- A thin formed ABS shell closes the inboard side of a powered knee joint. This part stiffens the shell's rim round the joint axis and takes the screws that pull it to the opposite half.
- Datum: joint axis, x forward, y toward the hip, z = 0 at the shell's edge. The opposite half's frame begins at z = 0.5.
- Up to y = 55, the shell's inner wall follows a band round four circles: radius 41 at (-27, 96), radius 65 at (-2, 2), radius 32 at (36, 40) and radius 22 at (38, 112).
- Screws: 2.9 mm tapping, heads 5.5 mm, driven from inboard at (50, -30), (54, 38) and (-42, -42).
- Keep clear of a 90 mm drive housing on the axis, a socket plate at the rear from y = 11, and a clamp foot in front from y = 60.
- Load: screw tension and knocks on the cover.
- The other leg's cover is a mirror image.
- 120 a year.

The shell can't hold a screw in its own wall, so it needs a flat ring bonded inside its rim. ABS sheet bonds well to an ABS shell, and a laser cuts the outline without tooling. A flat piece with plain holes can also be turned over, so one shape serves both legs.

The ring is 3 mm thick and about 5 mm wide, with a 0.2 mm gap to the wall for adhesive. Its face stands 0.5 mm above the shell's edge, so the two frames meet before the thin edges do and the screws don't bend the shell.

The screws lie too near the ring's inner edge, or inside it, for 5 mm of width to hold them. Lobes of 4.5 mm radius carry the 3.4 mm holes and widen to the wall. The ring is open between y = 10.7 at the rear and y = 55 in front, which lets socket plate and clamp foot through.

CAD program (FreeCAD, mm):

```python
"""Knee inner frame. x and y are the brief's; z = 0 is the ring's inboard face, 2.5 mm inboard of the shell's edge."""

import math
import FreeCAD as App
import Part
from FreeCAD import Vector

SOCKET_VS = (22, 44)
SEAM_Z = 68
SHELL_WALL = 2
DRAFT = 1.5
FRAME_W, FRAME_T, BOND_GAP = 5, 3, 0.2
RIM = ((-2, 2, 67), (36, 40, 34), (38, 112, 24), (6, 116, 24), (-27, 96, 43))
INNER = ((-12, 16, 50), (32, 50, 26), (34, 108, 20), (4, 115, 23), (-25, 95, 42))
INNER_LEVELS = ((68, 0), (60, 0), (54, 0.08), (46, 0.5), (34, 1))
SCREWS = ((50, -30), (54, 38), (-42, -42))
KNEE_SHELF = (53, 60)  # the knee cover steps back here, behind the rod's socket
CLEAR = 3.4
Z = Vector(0, 0, 1)
TAPER = math.tan(math.radians(DRAFT))


def unit(v):
    return v * (1 / v.Length)


def hull(*circles):
    """The face that a band encloses round circles (x, y, r), given anticlockwise."""
    pairs = list(zip(circles, [*circles[1:], circles[0]]))
    normals = [math.atan2(b[1] - a[1], b[0] - a[0]) - math.acos((a[2] - b[2]) / math.hypot(b[0] - a[0], b[1] - a[1])) for a, b in pairs]
    on = lambda c, turn: Vector(c[0] + c[2] * math.cos(turn), c[1] + c[2] * math.sin(turn), 0)
    edges = []
    for k, (a, b) in enumerate(pairs):
        before, after = normals[k - 1], normals[k]
        middle = before + (after - before) % math.tau / 2
        edges.append(Part.Arc(on(a, before), on(a, middle), on(a, after)).toShape())
        edges.append(Part.LineSegment(on(a, after), on(b, after)).toShape())
    return Part.Face(Part.Wire(edges))


def contour(circles, z, count=20):
    """So many points at height z on the line that encloses the circles."""
    fine = []
    for k in range(181):
        nx, ny = math.sin(k * math.tau / 180), -math.cos(k * math.tau / 180)
        x, y, r = max(circles, key=lambda c: c[0] * nx + c[1] * ny + c[2])
        fine.append(Vector(x + r * nx, y + r * ny, z))
    run = [0]  # closer together in the corners
    for a, b in zip(fine, fine[1:]):
        run.append(run[-1] + (b - a).Length + 1)
    points = []
    for k in range(count):
        s = run[-1] * k / count
        i = max(j for j, r in enumerate(run) if r <= s)
        points.append(fine[i] + (fine[i + 1] - fine[i]) * ((s - run[i]) / (run[i + 1] - run[i])))
    return points


def spans(points):
    """A smooth closed line through the points, as the four poles of each span."""
    steps = [b - a for a, b in zip(points, [*points[1:], points[0]])]
    handles = []
    for a, b in zip([steps[-1], *steps], steps):
        way = unit(a * (1 / a.Length**2) + b * (1 / b.Length**2))
        handles.append(way * (2 / 3 / (1 / a.Length + 1 / b.Length)))
    return [(points[k - 1], points[k - 1] + handles[k - 1], points[k] - handles[k], points[k]) for k in range(len(points))]


def tangents(points):
    return [unit(span[3] - span[2]) for span in spans(points)]


def drawn_in(points, distance):
    return [p + Z.cross(way) * distance for p, way in zip(points, tangents(points))]


def under_skin(contours):
    """The contours of the skin that lies one wall further in, down to the last but one."""
    rows = [drawn_in(contours[0], SHELL_WALL)]
    for before, points, after in zip(contours, contours[1:], contours[2:]):
        row = []
        for a, p, b, way in zip(before, points, after, tangents(points)):
            m, n = unit(way.cross(p - a)), unit(way.cross(b - p))
            row.append(p + (m + n) * (SHELL_WALL / (1 + m.dot(n))))
        rows.append(row)
    return rows


def bezier(poles, t):
    a, b, c, d = poles
    return a * (1 - t)**3 + b * (3 * t * (1 - t)**2) + c * (3 * t**2 * (1 - t)) + d * t**3


def section(rows, z, count=10):
    """Points, so many to a span, where the skin drawn by four rows passes height z."""
    points = []
    for a, b, c, d in zip(*(spans(row) for row in rows)):
        joint = [(p + q) * 0.5 for p, q in zip(c, d)]
        for i in range(count):
            line = [bezier(poles, i / count) for poles in (a, b, c, joint)]
            low, high = 0.0, 1.0
            for _ in range(40):
                middle = (low + high) / 2
                if bezier(line, middle).z > z:
                    low = middle
                else:
                    high = middle
            p = bezier(line, low)
            points.append(Vector(p.x, p.y, 0))
    return points


def closed_curve(points):
    curve = Part.BSplineCurve()
    curve.interpolate(Points=points, PeriodicFlag=True)
    return curve.toShape()


# The hollow of the cover, where the frame is bonded in
contours = []
for z, share in INNER_LEVELS:
    inset = min(abs(z - SEAM_Z), 20) * TAPER
    circles = [[p + (q - p) * share for p, q in zip(a, b)] for a, b in zip(RIM, INNER)]
    contours.append(contour([(x, y, r - inset) for x, y, r in circles], z))
points = section(under_skin(contours), SEAM_Z - FRAME_T - 1)
half = len(points) // 2
points = points[half:] + points[:half]  # the curve starts at the top, clear of this piece

# The bond gap, taken about the centre of the rim
shelf = Part.makePlane(100, 200, Vector(KNEE_SHELF[0] - SHELL_WALL, KNEE_SHELF[1] - SHELL_WALL, 0))
rim = Part.Face(Part.Wire(closed_curve(points))).cut(shelf).Faces[0]
centre = rim.CenterOfMass
share = 1 - BOND_GAP / math.sqrt(rim.Area / math.pi)
edge = closed_curve([centre + (p - centre) * share for p in points])

# The window leaves the ring and a boss at each screw
up = Z * FRAME_T
window = hull(*((x, y, r - SHELL_WALL - FRAME_W) for x, y, r in RIM)).extrude(up)
for x, y in SCREWS:
    near = edge.distToShape(Part.Vertex(x, y, 0))[1][0][0]
    window = window.cut(hull((x, y, 4.5), (near.x, near.y, 7)).extrude(up))
frame = Part.Face(Part.Wire(edge)).extrude(up).cut(window)

# This piece ends at the socket plate on one side and below the knee shelf on the other
socket_y = SOCKET_VS[0] - 11 - 0.3
shelf_y = KNEE_SHELF[1] - FRAME_W
frame = frame.cut(Part.makeBox(100, 200, FRAME_T + 2, Vector(-100, socket_y, -1)))
frame = frame.cut(Part.makeBox(100, 200, FRAME_T + 2, Vector(0, shelf_y, -1)))

for x, y in SCREWS:
    frame = frame.cut(Part.makeCylinder(CLEAR / 2, FRAME_T + 2, Vector(x, y, -1)))

result = frame.removeSplitter()
Part.show(result)
```
